Two of these lie across a steel stand, one turned half round, and carry an upright 25 mm bulkhead with 180 kg of machinery. Each is welded onto two level steel tubes 50 mm wide, 550 mm apart between centres, and holds the bulkhead's lower edge 130 mm above them at mid-length; on one line, 24 mm from the rail's back, lie an M10 thread in the bulkhead's edge at mid-length and, on the other rail, two M8 threads in a steel foot, 62 and 218 mm to one side. A push on the machine makes the foot pull up with 1.8 kN at the nearer M8, and bolts must be reached from below. The clean room is dry; 200 are wanted yearly.

Bolts from below call for an open section, so this is a channel: web upright, lower flange on the tubes, upper flange under the load. The usual rolled channels step from 120 to 140 mm in height, so a 130 mm one is folded from laser-cut S235. It is 600 mm long, to the tubes' outer faces.

The upper flange settles the thickness. The pull of 1.8 kN acts 21 mm from the web's middle, 38 N m. Over about 50 mm of flange, 6 mm plate sees 127 N/mm². With 4 mm it would see 297, above the yield of 235. The flanges are 45 mm wide, which leaves room for a spanner round the bolts, and the inside bends are 8 mm.

All three holes, one of 11 mm and two of 9, are in every piece, so one drawing serves both rails. They are drilled after folding: their edges lie only 4.5 and 5.5 mm from the bend, and holes cut beforehand so near to it would be pulled out of round. The upper flange's end corners are clipped.

The model, in build123d:

```python
"""Cradle rail."""

import math
from build123d import *

STAND_DEPTH = 600
CRADLE_HEIGHT, CRADLE_FLANGE, CRADLE_T, CRADLE_RADIUS, CRADLE_CLIP = 130, 45, 6, 8, 22
CRADLE_BOLT = 24
BRACE_HOLES = (62, 218)
CLEAR = {2: 2.4, 3: 3.4, 4: 4.5, 5: 5.5, 6: 6.6, 8: 9, 10: 11, 12: 13.5}
DOWN = (Align.CENTER, Align.CENTER, Align.MAX)


def rounded(corners):
    """A face from corners (x, y, radius)."""
    with BuildSketch() as sketch:
        with BuildLine():
            Polyline(*(c[:2] for c in corners), close=True)
        make_face()
        for x, y, radius in corners:
            if radius:
                fillet(sketch.vertices().sort_by_distance((x, y, 0))[0], radius)
    return sketch.sketch if sketch.face().normal_at().Z > 0 else Sketch([-sketch.face()])


def outline(points, radius=0):
    return rounded([(*p, radius) for p in points])


def holes(points, diameter, top, depth, on=Plane.XY):
    with Locations(on), Locations(*((x, y, top) for x, y in points)):
        Cylinder(diameter / 2, depth, align=DOWN, mode=Mode.SUBTRACT)


def slab(sketch, bottom, thickness, mode=Mode.ADD):
    extrude(Pos(0, 0, bottom) * sketch, thickness, dir=(0, 0, 1), mode=mode)


CRADLE_HOLES = [(CRADLE_BOLT, 0, 10), *((CRADLE_BOLT, -y, 8) for y in BRACE_HOLES)]
CRADLE_CLIP_X = CRADLE_T + CRADLE_RADIUS + 2

with BuildPart() as part:
    t, r, w, h = CRADLE_T, CRADLE_RADIUS, CRADLE_FLANGE, CRADLE_HEIGHT
    channel = rounded([(0, 0, r + t), (w, 0, 0), (w, t, 0), (t, t, r), (t, h - t, r), (w, h - t, 0), (w, h, 0), (0, h, r + t)])
    extrude(Plane.XZ * channel, STAND_DEPTH / 2, both=True)
    for end in (-STAND_DEPTH / 2, STAND_DEPTH / 2):
        slab(outline([(CRADLE_CLIP_X, end), (w, end), (w, end - math.copysign(CRADLE_CLIP, end))]), h - t, t, Mode.SUBTRACT)
    for x, y, size in CRADLE_HOLES:
        holes([(x, y)], CLEAR[size], h, t)

result = part.part
```
